Joint encoders in a welding robot keep their count from a battery in the base. This lid closes the hatch above it, and carries the battery and its circuit board, so that both come out together.

Measured from the hatch's centre, x along its length:

- Hatch 150 × 54 mm, in a flat milled pad 188 × 76. Four M4 threads at x ±83, y ±28.
- The board, 80 × 44, hangs below on M3 standoffs at x −63 and 7, y ±17.
- The battery box, 36 × 50 and 55 g, hangs from two M3 screws at x 44, y ±19.
- Spatter and dust fall on it from above.
- The depot must reach the battery with a hand tool.
- Yearly need: 400.

The lid has two jobs, to cover the hatch and to hang the electronics, and one flat sheet does both. The board and battery weigh so little that 1.9 mm mild steel is ample.

At 182 × 72 mm with 8 mm corners, it stays 3 mm inside the pad's ends and 2 mm inside its sides. It laps the hatch by 16 mm at the ends and 9 mm along the sides.

Four 4.5 mm holes take the M4 screws. Six 3.4 mm holes take the M3 screws of the standoffs and the battery, all inside the hatch's outline, so everything that hangs below passes through as the lid is lifted.

All ten holes are cut with the outline by laser, so their spacing needs no jig. The lid is powder-coated.

CAD program (CadQuery, mm):

```python
"""Battery lid, drawn in its place on the robot: the origin is on the base's turning axis at the floor, the hatch's centre at x 0, y 256, and the lid's underside at z 152."""

import cadquery as cq

CLEARANCE = {3: 3.4, 4: 4.5}


def corners(width, height, centre=(0, 0)):
    return [(centre[0] + i * width / 2, centre[1] + j * height / 2) for i, j in ((1, 1), (-1, 1), (-1, -1), (1, -1))]


HATCH_AT = (0, 256)
HATCH_FACE = 152
HATCH_SCREWS = corners(166, 56, HATCH_AT)
BOARD_AT = (-28, 256)
BOARD_HOLES = corners(70, 34)
BATTERY_AT = (44, 256)
BATTERY_SCREWS = [(BATTERY_AT[0], BATTERY_AT[1] + y) for y in (-19, 19)]
THIN = 1.9
BOARD_SCREWS = [(BOARD_AT[0] + x, BOARD_AT[1] + y) for x, y in BOARD_HOLES]

lid = (
    cq.Workplane("XY", origin=(0, 0, HATCH_FACE))
    .moveTo(*HATCH_AT)
    .rect(182, 72)
    .extrude(THIN)
    .edges("|Z")
    .fillet(8)
    .pushPoints(HATCH_SCREWS)
    .circle(CLEARANCE[4] / 2)
    .cutBlind(THIN)
    .pushPoints(BOARD_SCREWS + BATTERY_SCREWS)
    .circle(CLEARANCE[3] / 2)
    .cutBlind(THIN)
)

result = lid
```
